A drone's cargo hangs on a pivoted arm, and the arm's tip rests on a sliding pin. Design the pin. Measure x from the release block's side face, into the block.
- Two dry bushes of 8 mm bore fill x = 0 to 24.
- The arm's tip lies across the pin's path from x = 29 inward. Shut, the pin must reach at least 5 mm under it.
- A link draws the pin out by 13.8 mm, which must free the slot that begins at x = 24.5.
- The link is 5 mm thick and runs in a plane through the pin's axis. Its eye sits at x = −10.5 when shut, on a shoulder screw 4 × 6 mm with an M3 thread.

The tip presses with 120 N normally and 440 N when the sling snags, and the pin slides under that load. Outdoors, 20 a year.

The pin slides under load against the arm's tip and in dry bushes, so its surface decides. I turn it from 420 stainless, harden it by induction and grind it to 7.95 mm for the bushes.

It reaches x = 35 with a 1 mm chamfer, so 5 mm of full diameter lie under the tip. Drawn back by 13.8 mm it ends at 21.2, inside the bush and clear of the slot. In a snag the farthest contact is 10 mm from the bush: 440 N × 10 mm on 49 mm³ is 90 MPa, which is little for this steel.

The link has to pull along the axis, or the pin would tip and bind. So the 20 mm head is milled flat 3 mm off the axis, and the 6 mm shoulder centres the link on it. Behind the flat, 7 mm of metal take the M3 thread. A 4 mm collar joins head and pin, 0.5 mm from the block when shut.

The model, in FreeCAD:

```python
"""Latch pin. It points along +x from the link's eye at x = 0, which lies 10.5 mm outside the block's side face when shut.
JAW_XS, HOOK_X and LATCH_X are places along x from the drone's middle."""

import FreeCAD as App
import Part
from FreeCAD import Vector

PILOT = 0.05  # play of the pin in its bushes, on the diameter
JAW_XS = (-86, 28)
HOOK_X = 18
HOOK_L = 75
LATCH_D, LATCH_HEAD, LATCH_FLAT_HALF, LATCH_COLLAR, LATCH_BITE = 8, 20, 6, 4, 5
LINK_SHOULDER = 6
LATCH_FLAT = LINK_SHOULDER / 2
LATCH_X = JAW_XS[0] - 0.5 - LATCH_COLLAR - LATCH_FLAT_HALF  # the link's pin in the latch pin's head, shut


def turned(points):
    """A solid of revolution from (radius, place along the axis) corners; about X."""
    corners = [Vector(x, 0, r) for r, x in points]
    profile = Part.Face(Part.makePolygon(corners + corners[:1]))
    return profile.revolve(Vector(0, 0, 0), Vector(1, 0, 0), 360)


LATCH_TIP, LATCH_NECK, LATCH_R = HOOK_X - HOOK_L + LATCH_BITE + 1 - LATCH_X, LATCH_FLAT_HALF + LATCH_COLLAR, (LATCH_D - PILOT) / 2
LATCH_OUT = [(LATCH_HEAD / 2 - 0.5, -LATCH_FLAT_HALF), (LATCH_HEAD / 2, 0.5 - LATCH_FLAT_HALF), (LATCH_HEAD / 2, LATCH_NECK), (LATCH_R, LATCH_NECK),
             (LATCH_R, LATCH_TIP - 1), (LATCH_R - 1, LATCH_TIP)]

part = turned([(0, -LATCH_FLAT_HALF), *LATCH_OUT, (0, LATCH_TIP)])
part = part.cut(Part.makeBox(2 * LATCH_FLAT_HALF, LATCH_HEAD, 2 * LATCH_HEAD,
                             Vector(-LATCH_FLAT_HALF, LATCH_FLAT - LATCH_HEAD, -LATCH_HEAD)))
part = part.cut(Part.makeCylinder(1.5, 2 * LATCH_HEAD, Vector(0, -LATCH_HEAD, 0), Vector(0, 1, 0)))

result = part.removeSplitter()
Part.show(result)
```
